A 26.5 kg spraying drone lands on two level skids, each an 18 mm tube. It needs something soft at both ends of each skid, to take the first knock and keep the metal off concrete and out of the mud.

- From the tube's end, the free length is 169 mm; then comes the leg's fitting.
- That fitting stands 12 mm out from the tube's axis and must not touch flat ground.
- With the aircraft at rest, each of the four places carries about 65 N.
- Hire depots will replace these often, so they should go on by hand and hold without glue.
- Wet grass, stubble and spray are normal.
- 800 a year.

This is a wearing part, so it should cost almost nothing: a length of extruded foam tube, cut square.

The bore is 17 mm on an 18 mm skid. The stretch holds the sleeve in place, and a fitter can still push it on from the end. The outside is 32 mm, which puts the ground 16 mm from the skid's axis. The leg's fitting reaches 12 mm, so 4 mm of squeeze is left before it touches.

I use 160 of the 169 mm available. The length spreads the 65 N and leaves a small gap to the fitting. How far the foam sinks in a hard landing has to be tested; if it bottoms out, the fitting touches first.

The model, in build123d:

```python
"""Foam sleeve."""

from build123d import *

BOLT_HOLE = 3.2
FOAM_D = 32
FOAM_BORE = 17
FOAM_LONG = 160
UP = (Align.CENTER, Align.CENTER, Align.MIN)
CUT = Mode.SUBTRACT


def barrel(d, start, end, mode=Mode.ADD):
    """A cylinder, or a hole, between two points."""
    way = Vector(end) - Vector(start)
    with Locations(Plane(start, z_dir=way)):
        Cylinder(d / 2, way.length, align=UP, mode=mode)


def plain_tube(d, wall, length, *cross_holes):
    with BuildPart() as part:
        with BuildSketch():
            Circle(d / 2)
            Circle(d / 2 - wall, mode=CUT)
        extrude(amount=length)
        for z in cross_holes:
            barrel(BOLT_HOLE, (0, -d, z), (0, d, z), CUT)
    return part.part


result = plain_tube(FOAM_D, (FOAM_D - FOAM_BORE) / 2, FOAM_LONG)
```
